- This part keeps the inner rings of a load wheel's two ball bearings apart, on a forklift with four such wheels.
- The bearings are 6305 (25 × 62 × 17). They sit in a hub 65 wide, flush with its end faces.
- Inner rings: 36.6 across at the shoulder. The outer rings begin at 37 and turn with the hub, whose bore between the bearings is 55.
- A fixed pin of 24.97 passes through everything, and the part stands still on it.
- Side thrust in a turn runs through the inner rings. Two wheels share a pin, so up to 13 kN passes through one part.
- Indoors, dry, behind sealed bearings.
- 240 a year.

The length follows from the hub: 65 − 2 × 17 = 31 mm. It must be true, because a short spacer would let side thrust load the balls, so the parted end is faced to length.

It's a plain sleeve, turned and bored from free-cutting bar. The bore of 25.5 slides over the pin with 0.5 to spare, which also leaves room for the zinc. The outside is 32. That lies within the inner ring's 36.6, so the sleeve can't rub on the turning outer ring.

Chamfers of 0.5 leave an end face from 26.5 to 31 across. The inner ring's own corner at the bore is rounded by up to 2, so the two may touch only from 29 to 31, or on 94 mm². At 13 kN that carries 138 N/mm², which this steel bears easily, so nothing stronger or heat-treated is needed.

The part in CadQuery (millimetres):

```python
"""Bearing spacer."""

import cadquery as cq

LOAD_WHEEL_W = 65
PIN_D = 25

BEARING_W = 17
SPACER_BORE = PIN_D + 0.5
bore = SPACER_BORE
d = 32
length = LOAD_WHEEL_W - 2 * BEARING_W
chamfer = 0.5

result = (
    cq.Workplane("XY")
    .circle(d / 2)
    .circle(bore / 2)
    .extrude(length)
    .faces("<Z or >Z")
    .edges()
    .chamfer(chamfer)
)
```
